Four of these clamp a motor's tubular shell between two aluminium end bells. Heights are from the front bell's shell face.

- Front bell: 10 mm thick, threaded M4 right through on radius 50.8 mm. Nothing may stand out of its front.
- Rear bell: from 134.5 to 151.5 mm, with 4.3 mm holes. An M4 nut, 3.2 mm high, bears on its back.
- A plate lies on the rear bell up to 156.5 mm, and the rod must not stand above it.
- Shell: 88.9 mm outside, between the bells.
- The worst carousel load adds 120 N of pull to one rod, on top of the clamping force.
- Indoors, dry, warm; no rust.
- With four to a motor, 1,200 a year are needed.

The rod is 4 mm drawn stainless 304, cut to 165 mm, chamfered and threaded at both ends. It needs no turning along its length.

The extra 120 N on an M4 stress area of 8.78 mm² is 14 MPa, so nearly all the strength is left for clamping. A long thin rod also helps there: it stretches about 0.07 mm for each 1,000 N, and a little settling in the joints costs little of the clamping force.

In front it enters 9 mm of the 10 mm plate, more than two diameters, which suits a thread in aluminium. At the back it ends at 156 mm, 0.5 mm below the plate's top. The rear thread is 12 mm long and starts 7.5 mm inside the bell, so the nut cannot run out of thread. The front thread is 41 mm long, so it does not stop the rod at 9 mm. The rod is set to that depth with thread locker, which must harden before the nut is tightened; otherwise the nut can turn the rod out through the front.

The part in FreeCAD (millimetres):

```python
"""Tie rod. Z = 0 is its front end, at height -9 in the brief; Z runs toward the rear bell."""

import FreeCAD as App
import Part
from FreeCAD import Vector

EDGE = 0.5  # usual chamfer
ROD_D = 4
ROD_L = 165

rod = Part.makeCylinder(ROD_D / 2, ROD_L)
rims = [e for e in rod.Edges if isinstance(e.Curve, Part.Circle)]
rod = rod.makeChamfer(EDGE, rims)

result = rod
Part.show(result)
```
